- Lies between the steel core of a current transformer and the copper wound on it; one covers each half of the ring.
- Core: section 19.1 x 6.5 mm with sharp edges, made of loose strips that must slide on each other when the ring is twisted open.
- Heights are from the middle of the ring's short sides. The winding, of 0.71 mm enamelled wire, starts at 33 mm. At the joint a brass tang on the core reaches 25 mm and must stay clear.
- The enamel should not be bent round less than twice the wire's diameter.
- Up to 167 °C, cast in rubber afterwards.
- 3000 a year.

The steel's sharp edges would cut the enamel, so the tape is padding as much as insulation. Built up to 0.8 mm, it rounds each edge to a radius of 0.8 mm. The wire then bends as on a mandrel of 1.6/0.71 = 2.25 diameters.

It is glass cloth under polyimide film, both class 180, for a coil at 167 °C. A shuttle winds it on the ring. It goes on dry, with its ends stuck only to the tape itself: glue on the steel would lock the strips together.

Each tape starts 27 mm from the middle of the short sides. That is 2 mm clear of the tang, and leaves 6 mm of tape beyond the copper as creepage distance to the bare steel.

The model, in OpenSCAD:

```openscad
// Core tape.

$fn = 192;

LENGTH = 340;
HEIGHT = 165;
WINDOW_L = 279;
WINDOW_H = 102;
END_W = (LENGTH - WINDOW_L) / 2;
LIMB_H = (HEIGHT - WINDOW_H) / 2;
CORE_W = 19.1;
CORE_T = 6.5;
CORE_Y = (LENGTH - END_W) / 2;
CORE_Z = (HEIGHT - LIMB_H) / 2;
CORE_R = 20;
TAPE_T = 0.8;
TAPE_END = 27;

eps = 0.01;

// The core's cross-section grown by cover, with its corners rounded to match.
module section(cover) {
    offset(r = cover)
        square([CORE_T, CORE_W], center = true);
}

// The core's ring grown by cover; only what lies above the height end.
module ring(cover, end) {
    bend_y = CORE_Y - CORE_R;
    bend_z = CORE_Z - CORE_R;

    rotate([90, 0, 90]) {
        // upper limb
        translate([-bend_y - eps, CORE_Z, 0])
            rotate([90, 0, 90])
                linear_extrude(2 * (bend_y + eps))
                    section(cover);

        for (side = [0, 1])
            mirror([side, 0, 0]) {
                // bend
                translate([bend_y, bend_z, 0])
                    rotate_extrude(angle = 90)
                        translate([CORE_R, 0])
                            section(cover);

                // leg
                translate([CORE_Y, end, 0])
                    rotate([-90, 0, 0])
                        linear_extrude(bend_z - end + eps)
                            section(cover);
            }
    }
}

difference() {
    ring(TAPE_T, TAPE_END);
    ring(0, TAPE_END - 1);
}
```
